- Closes the motor end of a belt box on a platform leg. It must come off with the leg in place, to tension the belt or change the motor.
- Datum: the box's open face, with x = 0 on the driven pulley's axis.
- The box's outline ends at x = 113 mm, 74 mm wide, with 2 mm corners. Its opening runs to x = 104 mm, 52 mm wide, with 7 mm corners. Bays at x = 42.9 to 58.4 mm and 92.4 to 107.9 mm, on both sides, widen it to y = ±30.75 mm and cut those corners away.
- A fixed plate, 9 mm thick, covers the box up to x = 35 mm.
- Two M5 threads, 14 mm deep, at x = 76.15 mm, y = ±31 mm.
- A 36 mm pulley turns at x = 76.15 mm. Its end is 3.5 mm inside the open face.
- IP40: no gap that admits a 1 mm wire. No load but handling.
- 60 a year.

Only two screws hold the lid, so something else must place it. A lip 1.5 mm high enters the opening with 0.1 mm play on each side. It stops 2 mm short of the turning pulley.

The lid is 77.7 × 74 mm and begins at x = 35.3 mm. The 0.3 mm seam to the fixed plate lets it lift off alone and is still far below 1 mm.

I make it 9 mm thick, flush with that plate. Counterbores of 9.5 × 5.5 mm sink the M5 heads fully and leave 3.5 mm under them. A 16 mm screw then enters the box by 12.5 mm.

It is milled from 6061-T6 plate: outline and lip from one side, counterbores from the other. A moulded or pressed cover would need a tool that 60 a year cannot pay for.

CAD program (OpenSCAD, mm):

```openscad
// Box lid. Closes the box under the motor. It comes off with the leg in place, to tension the belt or change the motor.
// Its outer face is at z = 0 and the box's open face at z = 9; z runs into the box.

$fn = 96;
eps = 0.01;

CLEAR = 5.5;
CBORE_D = 9.5;  // for M5 cap screws
CBORE_DEEP = 5.5;
BOX_BACK = 35;
BOX_FRONT = 113;
BOX_W = 74;
BOX_R = 2;
ROOM_BACK = 26;
ROOM_FRONT = 104;
ROOM_W = 52;
ROOM_R = 7;
LID_T = 9;
LID_LIP = 1.5;
LID_PLAY = 0.1;
LID_SEAM = 0.3;
YOKE_SCREW_Y = 62;
BELT_PITCH = 5;
BELT_TEETH = 53;
MOTOR_TEETH = 20;
SCREW_TEETH = 25;
BELT_L = BELT_TEETH * BELT_PITCH;
MOTOR_PITCH_R = MOTOR_TEETH * BELT_PITCH / (2 * PI);
SCREW_PITCH_R = SCREW_TEETH * BELT_PITCH / (2 * PI);
BELT_RUNS = BELT_L - PI * (MOTOR_PITCH_R + SCREW_PITCH_R);
MOTOR_X = round(100 * (BELT_RUNS / 2 - pow(SCREW_PITCH_R - MOTOR_PITCH_R, 2) / BELT_RUNS)) / 100;
LID_SCREWS = [[MOTOR_X, -YOKE_SCREW_Y / 2], [MOTOR_X, YOKE_SCREW_Y / 2]];

module rounded_rectangle(length, width, r) {
    offset(r = r)
        square([length - 2 * r, width - 2 * r], center = true);
}

module box_plan() {
    translate([(BOX_FRONT - BOX_BACK) / 2, 0])
        rounded_rectangle(BOX_FRONT + BOX_BACK, BOX_W, BOX_R);
}

module room_plan(play = 0) {
    translate([(ROOM_FRONT - ROOM_BACK) / 2, 0])
        rounded_rectangle(ROOM_FRONT + ROOM_BACK - 2 * play, ROOM_W - 2 * play, ROOM_R);
}

LID_SPAN = [BOX_BACK + LID_SEAM, BOX_FRONT];

// The part of a plan that lies between two values of x.
module share(span) {
    intersection() {
        children();
        translate([span[0], -BOX_W])
            square([span[1] - span[0], 2 * BOX_W]);
    }
}

module screw_hole() {
    translate([0, 0, -eps]) {
        cylinder(d = CLEAR, h = LID_T + LID_LIP + 2 * eps);
        cylinder(d = CBORE_D, h = CBORE_DEEP + eps);
    }
}

module lid() {
    difference() {
        union() {
            linear_extrude(LID_T)
                share(LID_SPAN) box_plan();
            linear_extrude(LID_T + LID_LIP)
                share(LID_SPAN) room_plan(LID_PLAY);
        }
        for (p = LID_SCREWS)
            translate(p) screw_hole();
    }
}

lid();
```
